Design one blade of a two-bladed folding propeller that turns anticlockwise seen from above.

- It swings freely on a round post, 3.7 mm across, whose axis is 6.5 mm from the rotor's. It must fold for packing and swing out by itself.
- Height at the post: 2.25 mm, between the motor's flat top and the hub's plate. The hub's middle post is 4.2 mm across.
- The rotor may sweep 121 mm at most; the drone's nose is close by.
- Hovering: 0.68 N per rotor at about 9,000 rpm. Full speed: 1.9 N at 15,000 rpm.
- Outdoors, dry, with the odd knock against grass and twigs.
- 240,000 a year.

Air first. Hovering at 0.68 N, a 120 mm rotor draws air down at √(0.68 / (2 × 1.2 × 0.0113)) = 5 m/s. I give the outer half a pitch of about 51 mm per turn, or 7.7 m/s at 9,000 rpm, so the blade meets the air at a few degrees. The angle falls from 18° at 15 mm from the pivot to 8° at the tip. The chord is widest, 15 mm, at 26 mm and narrows to 4.5 mm.

The section is a cambered aerofoil with a round nose. It thins from 1.7 mm near the root to 1 mm at the tip, with a trailing edge of 0.3 mm.

The eye is 7 mm across and 2 mm thick, with a 3.95 mm hole. That leaves 0.25 mm of play both ways, so the blade swings freely. At 15,000 rpm its 0.9 g pulls with about 68 N. Across the eye's 6.1 mm² that is 11 MPa, easy for 30% glass-filled nylon, which also keeps the thin blade from twisting. It is injection moulded.

The model, in build123d:

```python
"""Anticlockwise blade. Its origin is on its pivot, at the underside of the root."""

import math
from build123d import *

BLADE_ROOT = (7, 2)
BLADE_PLAY = 0.125
HUB_POST_D = 3.7
BLADE_STATIONS = [(2.3, 4.8, 0, 1.8, 0, 1), (7, 8.5, 11, 1.7, -0.3, 1.3), (15, 14, 18, 1.45, -1, 1.7), (26, 15, 14, 1.3, -1.2, 1.9),
                  (38, 12.5, 10.5, 1.15, -0.8, 2), (48, 8.5, 8.5, 1.05, -0.8, 2.1), (53.5, 4.5, 8, 1, -1.6, 2.1)]
AEROFOIL, BLADE_EDGE = [(0.02, 0.4), (0.1, 0.8), (0.3, 1), (0.55, 0.95), (0.8, 0.8), (0.93, 0.58)], 0.3


def polar(radius, angle, at=(0, 0)):
    return at[0] + radius * math.cos(math.radians(angle)), at[1] + radius * math.sin(math.radians(angle))


def blade_points(station):
    """Trailing edge, camber line and leading edge of a blade's section."""
    x, chord, pitch, _, sweep, height = station
    camber = 0.05 * chord * bool(pitch)
    along, up = Vector(0, *polar(1, pitch)), Vector(0, *polar(1, pitch + 90))
    middle = Vector(x, sweep, height)
    return middle - along * (chord / 2) - up * (camber / 2), middle + up * (camber / 2), middle + along * (chord / 2) - up * (camber / 2)


def blade_section(station):
    """A cambered aerofoil with a round nose and a thin trailing edge."""
    tail, middle, nose = blade_points(station)
    arch, up = middle - (tail + nose) / 2, Vector(0, *polar(1, station[2] + 90))
    rows = [(share, thick * station[3]) for share, thick in AEROFOIL] + [(1, BLADE_EDGE)]
    upper, lower = ([nose + (tail - nose) * share + arch * (4 * share * (1 - share)) + up * (side * thick / 2) for share, thick in rows] for side in (1, -1))
    steps = [0, *(math.sqrt(share) for share, _ in rows)]
    return Wire([Edge.make_spline([*upper[::-1], nose, *lower], parameters=[-step for step in steps[:0:-1]] + steps), Edge.make_line(lower[-1], upper[-1])])


with BuildPart() as blade:
    add(Solid.make_loft([blade_section(station) for station in BLADE_STATIONS]))
    Cylinder(BLADE_ROOT[0] / 2, BLADE_ROOT[1], align=(Align.CENTER, Align.CENTER, Align.MIN))
    Hole(HUB_POST_D / 2 + BLADE_PLAY, 5)

result = blade.part
```
